The elbow end of a robot's upper arm has two ears with open pockets, one on each side: a belt drive in the left, cables in the right. I want one cover design that fits both when turned half round the arm's long axis; 2,000 a year.

From the elbow axis and the ear's flat rim:
- outline: radius 58 about the axis and radius 43 about a point 118 below, joined by tangents;
- M4 threads, 8 deep, at (±48, 0), (0, 48), (±40, −68) and (0, −152);
- contents stand up to 5.1 proud of the rim;
- in the right ear only, a 12 mm pressed stop pin ends flush with the rim, 50 from the axis and 35° below horizontal, toward the front. It must not creep out by more than 1 mm.

A 1 mm rubber gasket lies on the rim and is to be squeezed to 0.85. Dry workshop, IP40.

Two sides and one mould: the outline and screw pattern are symmetrical, so the same ABS moulding serves both ears. Only the pin's keeper is one-sided. It is an 8 mm tube that ends level with the cover's seat, 0.85 above the pin in the right ear, and holds nothing in the left.

The roof's inside is 7.5 above the rim, 2.4 clear of the contents. With a 2.5 wall the cover ends 10 above the rim. The outline lies 0.3 inside the ear's, with 3° of draft and a 3 mm rounded edge.

Six M4 screws press the gasket evenly. Each sits in a well with a 4 mm floor, which carries the screw's load to the rim. An M4 × 12 then has 12 − 4 − 0.85 = 7.15 mm left for the 8 mm thread.

The model, in CadQuery:

```python
"""Upper arm cover, as it lies on the left ear: x forward, z up, the elbow axis along y. y is measured from the arm's middle, so the ear's rim is at y = 81."""

import math
import cadquery as cq


def sin(angle):
    return math.sin(math.radians(angle))


def cos(angle):
    return math.cos(math.radians(angle))


def angles_on(diameter, angles, centre=(0, 0)):
    return [(centre[0] + diameter / 2 * cos(a), centre[1] + diameter / 2 * sin(a)) for a in angles]


FLOAT = 0.5
COVER_WALL = 2.5
GASKET_GAP = 0.85
WELL_FLOOR = 4
CLEAR = 4.5  # M4
HEAD = 7
EAR = (58, 43, 118)
EAR_RIM = 81
EAR_OUT = 91
EAR_HOLES = angles_on(96, (0, 90, 180)) + [(40, -68), (-40, -68), (0, -152)]
ELBOW_HALF = 66

# The elbow's stop pin
STOP_RADIUS, STOP_ANGLE = 50, -35
STOP_LENGTH, STOP_REACH = 20, 5
STOP_SEAT = ELBOW_HALF + STOP_LENGTH - STOP_REACH
PIN_KEEPER = (8, 5.4, 2.5)  # outside, inside, offset from the pin toward the axis


def left(y):
    """A workplane that looks out to the left: its x runs backward, its y up."""
    return cq.Workplane(cq.Plane(origin=(0, y, 0), xDir=(-1, 0, 0), normal=(0, 1, 0)))


def teardrop(plane, large, small, apart, inset=0):
    """Two circles, the small one below, joined by their tangents."""
    lean = math.degrees(math.asin((large - small) / apart))
    a, b = large - inset, small - inset
    return (
        plane.moveTo(a * cos(lean), -a * sin(lean))
        .threePointArc((0, a), (-a * cos(lean), -a * sin(lean)))
        .lineTo(-b * cos(lean), -apart - b * sin(lean))
        .threePointArc((0, -apart - b), (b * cos(lean), -apart - b * sin(lean)))
        .close()
    )


def ear_cover_body(inset=0):
    seat = EAR_RIM + GASKET_GAP - bool(inset)
    return (
        teardrop(left(seat), *EAR, 0.3 + 1.5 * inset)
        .extrude(EAR_OUT - inset - seat, taper=3)
        .faces(">Y")
        .edges()
        .fillet(1 if inset else 3)
    )


def pin_keeper():
    """A moulded tube over the end of a stop pin, which so lies between it and the floor of its groove"""
    outside, inside, inward = PIN_KEEPER
    at = angles_on(2 * (STOP_RADIUS - inward), [STOP_ANGLE])
    plane = left(STOP_SEAT + FLOAT)
    bore = plane.pushPoints(at).circle(inside / 2).extrude(12, taper=1)
    return plane.pushPoints(at).circle(outside / 2).extrude(12, taper=-1).cut(bore)


def make_upper_arm_cover():
    seat = EAR_RIM + GASKET_GAP

    # Moulded bosses that sink the cover's screws to WELL_FLOOR above its seat
    bosses = left(seat).pushPoints(EAR_HOLES).circle((HEAD + 5) / 2).extrude(60, taper=-0.5)
    wells = left(seat + WELL_FLOOR).pushPoints(EAR_HOLES).circle((HEAD + 0.8) / 2).extrude(60, taper=-0.7)
    holes = left(seat).pushPoints(EAR_HOLES).circle(CLEAR / 2).extrude(WELL_FLOOR, taper=-1)

    # The bosses and the pin keeper stay standing in the hollow
    hollow = ear_cover_body(COVER_WALL).cut(bosses).cut(pin_keeper())
    return ear_cover_body().cut(hollow).cut(wells).cut(holes)


result = make_upper_arm_cover()
```
